- A coloured ring that fills the joint between a gripper's metal body and its plastic cap. It also pushes the cap up against its snap hooks with 3 to 10 N, so that the cap cannot rattle.
- Datum: the ring's lower edge in place, z = 0.
- Body below: 70 mm diameter, rim at z = −0.2. The ring must not rest on it.
- Cap above: 70.5 mm outside, lower edge at z = 4.5.
- Inside stands a metal cover of 66.8 mm diameter. At 0°, 120° and 240° it has open bays with a flat floor at z = 0.5, reaching in to radius 22 at mid-bay. A 3 mm pin stands in one bay at radius 29.5, 14° from the middle.
- 5 to 60 °C, indoors.
- Mould tools open straight, without slides. 3,000 a year.

Ring and springs can be one moulding, because the bays offer a floor to push against. Glass-filled polyamide is stiff enough for short springs and takes colour.

Three tabs reach 10 mm inward, each 6 mm wide and 0.9 mm thick, with a toe at the end. Free, the toes reach z = 0.1, so the floor bends them by 0.4 mm. With a modulus of about 5,000 MPa, which polyamide with 30% glass has once it has taken up moisture from the air, a tab gives 3 × 5,000 × 0.365 / 10³ = 5.5 N/mm, or 2.2 N. All three push with some 6.6 N. Dry from the mould, the modulus is about 9,500 MPa and the same sum gives 12.5 N, above the 10 N allowed, so the rings must be conditioned in moist air before they are fitted. Creep, warmth and further moisture will lower the 6.6 N, so the push after ageing is to be tested.

The tabs sit in the middle of the bays and pass the pin by more than 2 mm. The ring's bore of 67.3 mm clears the cover by 0.25 mm all round. Its walls have at least half a degree of draft, and every tab face is open from above or below, so the tool needs no slides.

The model, in FreeCAD:

```python
"""Band."""

import math
import FreeCAD as App
import Part
from FreeCAD import Vector

jaw_angles = (60, 180, 300)
sector_angles = tuple(a - 60 for a in jaw_angles)
edge = 0.3
housing_h = 56.3
band_gap = 0.2  # the band floats on its springs, so that the body screws never load the cap's hooks
band_z = housing_h + band_gap
bay_z = band_z + 0.5
cap_d = 70.5
band_h, band_id = 4.5, 67.3
tab_l, tab_w, tab_t, tab_z, toe_l = 10, 6, 0.9, 1.2, 1.2  # three leaf springs press band and cap up against the hooks
tab_preload = 0.4  # drawn free, so far into the bay's floor; some 6.6 N in all
mould_draft = 0.5


def profile(points, y=0):
    """A face parallel to the XZ plane, from (x, z) corners."""
    corners = [Vector(x, y, z) for x, z in points]
    return Part.Face(Part.makePolygon(corners + corners[:1]))


def turned(*points):
    """A solid of revolution about z, from (radius, z) corners."""
    return profile(points).revolve(Vector(0, 0, 0), Vector(0, 0, 1), 360)


def drafted(height):
    return height * math.tan(math.radians(mould_draft))


r, bore, lean = cap_d / 2, band_id / 2, drafted(band_h)
root, tip, toe_z = (r + bore) / 2, bore - tab_l, bay_z - band_z - tab_preload
band = turned((bore + edge, 0), (r, 0), (r - lean, band_h), (bore + lean, band_h), (bore, tab_z))
tab = profile(
    [(root, tab_z), (root, tab_z + tab_t), (tip, tab_z + tab_t), (tip, toe_z), (tip + tab_t, toe_z), (tip + toe_l, tab_z)],
    y=-tab_w / 2,
).extrude(Vector(0, tab_w, 0))
tabs = [tab.rotated(Vector(0, 0, 0), Vector(0, 0, 1), a) for a in sector_angles]
band = band.multiFuse(tabs).removeSplitter()

result = band
Part.show(result)
```
